Dripping water and crop spray must stay out of a robot's electronics tower, yet a fitter must be able to open its top. The tower is 284 mm wide outside and 180 deep. From its front face, the ground and the centre plane, its top line slopes from 1,080 up at the front to 1,220 at 130 back, then runs level to the rear. That line is the cover's outer face; the tower's 2 mm walls end 2.3 below it under the slope and 3 below it under the level top. The front panel ends at 1,050 up. M4 threads lie in the front 120 out, 1,061 up; under the slope 97 out, 174 along it; and in each side at 22 back, 1,089 up and at 157 back, 1,210 up. A signal lamp with an M12 neck stands 36 right of centre, 158 back. The cover carries no other load. Other parts close its front and rear joints: a strip glued behind the front panel reaches 13 mm up behind the cover, and closed-cell foam glued under the cover's rear edge is pressed by the back wall. Thirty are made a year.

A 1.5 mm sheet of 5052 aluminium is enough for a cover without load, and at thirty a year laser and brake need no tool of their own. It is powder-coated.

One strip forms the level top, the 47° slope and a 29 mm front flange that ends 1 mm above the front panel. A joint on top of the side walls would let drips in, so slope and top each have a lip on both sides that reaches 16 mm down, the last 13 of them outside the tower's wall. The lips stand 0.4 mm off the walls, to slide on over paint. They are mitred where slope and top meet, because the creases are bent after the lips and these would otherwise collide.

Left open, both ends of each crease would let drips in: the reliefs there start 138.9 from the centre plane, 1.1 inside the walls' inner faces. The upper two are slots 4 mm wide; the front two take 2 mm off the slope and are open below, as the front flange ends at 138.9 too. So all four are backed with aluminium tape and filled flush with polyurethane sealant after coating. It cures before the cover is fitted, so that it doesn't glue the cover to the tower. At the front two, tape and sealant run on 10 mm down beside the flange, and round the corner to the lips' front ends. The tower's front corners end 2 below the crease, so the patch laps them by 8. It must turn the corner because the lips' ends lean back, and are 6 mm behind the flange's face at the height where the tower's corners end: a flat patch would leave a gap of 5 mm at the side.

Eight 5 mm holes take the M4 screws, four of them through the lips, which pulls these against the walls. A 12.3 mm hole takes the lamp.

The part in build123d (millimetres):

```python
"""Top cover. Slope and top have lips that lap down over the tower's sides, mitred at the creases."""

import math
from build123d import *

UP = (0, 0, 1)
RIGHT = (1, 0, 0)
FRONT = (0, -1, 0)
BACK = (0, 1, 0)
SIDES = (-1, 1)
CUT = Mode.SUBTRACT
PANEL_HOLE = 5  # M4 across bends


def facing(way, points, row=None):
    """Places whose z axis points that way."""
    return [Location(Plane(p, x_dir=row or (BACK if way[0] else RIGHT), z_dir=way)) for p in points]


def pairs(points):
    """Each point on the left and on the right."""
    return [(s * x, y, z) for x, y, z in points for s in SIDES]


def on_sides(half, points):
    """Places on the body's left side, then on its right, facing outward."""
    return [p for s in SIDES for p in facing((s, 0, 0), [(s * half, y, z) for y, z in points])]


def within(frames, places):
    return [f * p for f in frames for p in places]


SKIN = 1.5
HALF = 142
CREASE_Z = 1080
TOP_Z = 1220
TOWER_DEPTH = 180
SLOPE_RUN = 130
PANEL_TOP = 1050
TOP_LIP, LIP_GAP = 16, 0.4
SLOPE = math.degrees(math.atan2(TOP_Z - CREASE_Z, SLOPE_RUN))
SLOPE_LENGTH = math.hypot(TOP_Z - CREASE_Z, SLOPE_RUN)
ON_SLOPE = Location((0, 0, CREASE_Z), (SLOPE, 0, 0))
SCREW_X = 120
TOP_SCREWS = facing(FRONT, pairs([(SCREW_X, 0, 1061)])) + within([ON_SLOPE], facing(UP, pairs([(97, 174, 0)])))
LIP_SCREWS = on_sides(HALF + LIP_GAP + SKIN, [tuple((ON_SLOPE * Pos(0, 22, -10)).position)[1:], (157, TOP_Z - 10)])
BEACON_AT = Location((36, 158, TOP_Z))


def outline(points, plane=Plane.XY):
    """A sketch through corners (x, y), or (x, y, radius) where they are rounded."""
    with BuildSketch(plane, mode=Mode.PRIVATE) as sketch:
        with BuildLine():
            Polyline([p[:2] for p in points], close=True)
        make_face()
        for x, y, radius in (p for p in points if len(p) == 3):
            fillet(sketch.vertices().sort_by_distance((x, y, 0))[0], radius)
    return sketch.sketch


def prism(plane, points, start, end, mode=Mode.ADD):
    extrude(outline(points, plane.offset(start)), amount=end - start, dir=plane.z_dir, mode=mode)


def boss(d, z0, z1, places=(Location(),), mode=Mode.ADD):
    with Locations(*[p * Pos(0, 0, (z0 + z1) / 2) for p in places]):
        Cylinder(d / 2, abs(z1 - z0), mode=mode)


def drill(places, d, depth, start=0):
    boss(d, -start, -depth, places, CUT)


def folded(line, t):
    """Section of a sheet that lies left of the line, with an inside radius of one thickness at each bend."""
    ways = [(Vector(*b) - Vector(*a)).normalized() for a, b in zip(line, line[1:])]
    near, far = [], []
    for k, point in enumerate(line):
        a, b = ways[max(k - 1, 0)], ways[min(k, len(ways) - 1)]
        other = Vector(*point) + Vector(-a.Y - b.Y, a.X + b.X) * (t / (1 + a.dot(b)))
        radii = ((), ()) if k in (0, len(line) - 1) else ((2 * t,), (t,)) if a.cross(b).Z > 0 else ((t,), (2 * t,))
        near.append((*point, *radii[0]))
        far.append((other.X, other.Y, *radii[1]))
    return near + far[::-1]


back, edge = TOWER_DEPTH - 0.5, HALF + LIP_GAP + SKIN
root, mitre = edge - 2 * SKIN - 2, 1 + (TOP_LIP - 2 * SKIN) * math.tan(math.radians(SLOPE / 2))
with BuildPart() as part:
    prism(Plane.YZ, folded([(back, TOP_Z), (SLOPE_RUN, TOP_Z), (0, CREASE_Z), (0, PANEL_TOP + 1)], SKIN), -root, root)
    # the reliefs left at the creases' ends are taped and sealed after coating
    for face, end, end_mitre in ((ON_SLOPE, SLOPE_LENGTH - 2, mitre), (Pos(0, SLOPE_RUN, TOP_Z), back - SLOPE_RUN, 0)):
        for s in SIDES:
            with BuildPart():
                section = folded([(s * (root - 1), 0), (s * edge, 0), (s * edge, -2 * SKIN - 1)][::-s], SKIN)
                prism(Plane(face * Rot(90, 0, 0)), section, -end, -2)
                lip = [(2, -2 * SKIN - 1), (end, -2 * SKIN - 1), (end - end_mitre, -TOP_LIP, 2), (mitre, -TOP_LIP, 2)]
                prism(Plane(face * facing(RIGHT, [(0, 0, 0)])[0]), lip, *sorted((s * edge, s * (edge - SKIN))))
    drill(TOP_SCREWS + LIP_SCREWS, PANEL_HOLE, 2, -1)
    drill([BEACON_AT], 12.3, 2)

result = part.part
```
